The tall open-topped housing round the plant in a table-top monitor. Datum: top of the deck that it stands on, at the deck's middle; x towards the display, z up.

- Deck: 130 mm in x, 145 in y. The housing must stay within it.
- Inside: a tray 124 x 134 mm, and plant-stand tips at x = ±62 and y = ±67 near z = 130.
- The pot's rim, 80 mm across, is at z = 165. It should be hidden from people looking down at 20°.
- Top no higher than z = 260.
- A sensor clip with just over 4 mm of room is hung on the top edge now and then.
- A hand leans on the top edge with 100 N.
- Weight counts, since the product is passed round. Splashes are rare.
- 19 mm adhesive tape is at hand for joints.
- One a year.

Light and tall suggests corrugated card with its flutes upright. At 2 mm it also suits the clip. The plan is 130 x 140 mm outside and 126 x 136 inside, 1 mm clear of the tray all round.

From a corner, sight crosses about 132 mm to the pot's far rim and falls 48 mm at 20°. A height of 220 mm gives 55 mm.

One laser-cut blank makes all four walls. It folds at three corners along half cuts 0.9 mm deep, and the fourth is a taped seam with a 1.5 mm gap. One 19 mm strip of tape is laid along the seam, with 11 mm of its width on the sensor side, to reach 7.5 mm past the gap. The gap allows a glimpse.

Spread round the rim, 100 N is 0.19 N per mm; buckling is estimated at 330 N or more, to be tested. With its upright edges free, one wall may buckle under a palm at about 70 N, which falls short by 30 N, and slits in the folds would nearly leave them so. All three folds therefore run the full 220 mm, the top corners aren't cut back, and the seam is taped from top to bottom. The display side has no creases: even 0.3 mm deep, they would cut about through the outer liner, and it would bend at them and gain little from its held edges. Held along both edges, a wall 140 mm wide buckles in theory at 4 x (220 / 140)² = 9.9 times the load. A quarter of that, since card is weaker across its flutes and tape gives a little, is still about 170 N, to be tested with a palm on each wall.

The part in CadQuery (millimetres):

```python
"""Sleeve. Four walls from one blank: half cut and folded at three corners, and open at the closing seam."""

import cadquery as cq

WALL = 2
FOLD_IN = WALL
FOLD_OUT = FOLD_IN + WALL
SCORE_W, HALF_CUT = 0.15, 0.9  # one light pass; a fold is scored through the outer liner and into the flutes, and hinges on the inner liner
SLEEVE_X, SLEEVE_Y, SLEEVE_H = 130, 140, 220
SLEEVE_GAP = 1.5  # the closing seam, taped from top to bottom so that both walls' edges are held

x, y = SLEEVE_X / 2, SLEEVE_Y / 2
near_right = x - WALL - SLEEVE_GAP
folds = "|Z and (<X or >Y)"  # every corner but the closing seam's

inside = (
    cq.Workplane("XY")
    .rect(SLEEVE_X - 2 * WALL, SLEEVE_Y - 2 * WALL)
    .extrude(SLEEVE_H)
    .edges(folds)
    .fillet(FOLD_IN)
)
seam = cq.Workplane("XY", origin=(near_right, -y, 0)).box(SLEEVE_GAP, WALL, SLEEVE_H, centered=False)
sleeve = (
    cq.Workplane("XY")
    .rect(SLEEVE_X, SLEEVE_Y)
    .extrude(SLEEVE_H)
    .edges(folds)
    .fillet(FOLD_OUT)
    .cut(inside)
    .cut(seam)
)
for way_x, way_y in ((1, 1), (-1, 1), (-1, -1)):
    score = (
        cq.Workplane("XY", origin=(way_x * (x - FOLD_OUT), way_y * (y - FOLD_OUT), 0))
        .transformed(rotate=(0, 0, way_y * (90 - way_x * 45)))
        .center(FOLD_OUT, 0)
        .rect(2 * HALF_CUT, SCORE_W)
        .extrude(SLEEVE_H)
    )
    sleeve = sleeve.cut(score)

result = sleeve
```
